A raised shelf on a desk carries a screen of up to 7 kg with a foot of 700 x 160 mm. Positions are from the shelf's centre. Two 20 mm wide arms support it, 320 mm to either side, each with an M6 bolt rising 10 mm above the arm at mid-depth; a rail between the arms has a third such bolt, on the centreline and 67.5 mm forward. A light strip 570 mm long and 10 mm wide sticks along the middle of the underside, under three clips at 277 mm spacing. Each clip has two 3.5 mm screws, 12 mm in front of and behind the strip's centreline, which enter the shelf by 8.5 mm. The top is in full view and must wipe clean; 30,000 a year.

The screen's foot sets the plan: 775 x 185 mm leaves a margin all round. Melamine-faced MDF, 15 mm thick, gives a finished surface straight from the saw. The core is cut to 773 x 183 mm, and a 1 mm ABS band covers its edges.

Even without the rail, 69 N midway between the arms makes 69 x 640 / 4 = 11 N m, or about 1.6 MPa. The rail's bolt mainly limits slow sagging.

The three M6 bolts go into screw-in inserts, in holes 8 mm wide and 11.5 mm deep. These leave 3.5 mm of board, so nothing shows on top. Six pilot holes, 2.5 mm wide and 10 mm deep, start the clip screws and give their tips 1.5 mm of room. Three shallow slots, 26 x 13 x 1 mm, lie along the strip's line at the clips. Everything is machined from the underside.

CAD program (FreeCAD, mm):

```python
"""Monitor board."""

import FreeCAD as App
import Part
from FreeCAD import Vector

BOARD, OVERHANG = 15, 2.5
BAND = 1
MONITOR_W, MONITOR_D = 775, 185
INSERT_HOLE = 8
INSERT_DEPTH = 11.5
TUBE = 20
POST_PITCH = 640
ARM_L, ARM_BACK = 180, -OVERHANG - TUBE
ARM_DEPTH, MONITOR_MID = ARM_BACK + ARM_L, ARM_BACK + MONITOR_D / 2
STAND_RAIL_DEPTH = ARM_DEPTH - TUBE
CLIP_PITCH = 277
CLIP_SCREW_Y = 12
CLIP_PILOT = 2.5
CLIP_DEPTH = 10
RECESS_L, RECESS_W, RECESS_DEPTH = 26, 13, 1
INSERTS = [(-POST_PITCH / 2, 0), (POST_PITCH / 2, 0), (0, MONITOR_MID - STAND_RAIL_DEPTH)]
CLIPS = [(n * CLIP_PITCH, 0) for n in (-1, 0, 1)]
CLIP_PILOTS = [(x, y * CLIP_SCREW_Y) for x, _ in CLIPS for y in (-1, 1)]


def slot(x, y):
    r = RECESS_W / 2
    s = RECESS_L / 2 - r
    a, b = Vector(x - s, y - r, 0), Vector(x + s, y - r, 0)
    c, d = Vector(x + s, y + r, 0), Vector(x - s, y + r, 0)
    wire = Part.Wire([
        Part.LineSegment(a, b).toShape(),
        Part.Arc(b, Vector(x + s + r, y, 0), c).toShape(),
        Part.LineSegment(c, d).toShape(),
        Part.Arc(d, Vector(x - s - r, y, 0), a).toShape(),
    ])
    return Part.Face(wire).extrude(Vector(0, 0, RECESS_DEPTH))


width, depth = MONITOR_W - 2 * BAND, MONITOR_D - 2 * BAND
board = Part.makeBox(width, depth, BOARD, Vector(-width / 2, -depth / 2, 0))

cutters = [Part.makeCylinder(INSERT_HOLE / 2, INSERT_DEPTH, Vector(x, y, 0)) for x, y in INSERTS]
cutters += [slot(x, y) for x, y in CLIPS]
cutters += [Part.makeCylinder(CLIP_PILOT / 2, CLIP_DEPTH, Vector(x, y, 0)) for x, y in CLIP_PILOTS]

result = board.cut(cutters)
Part.show(result)
```
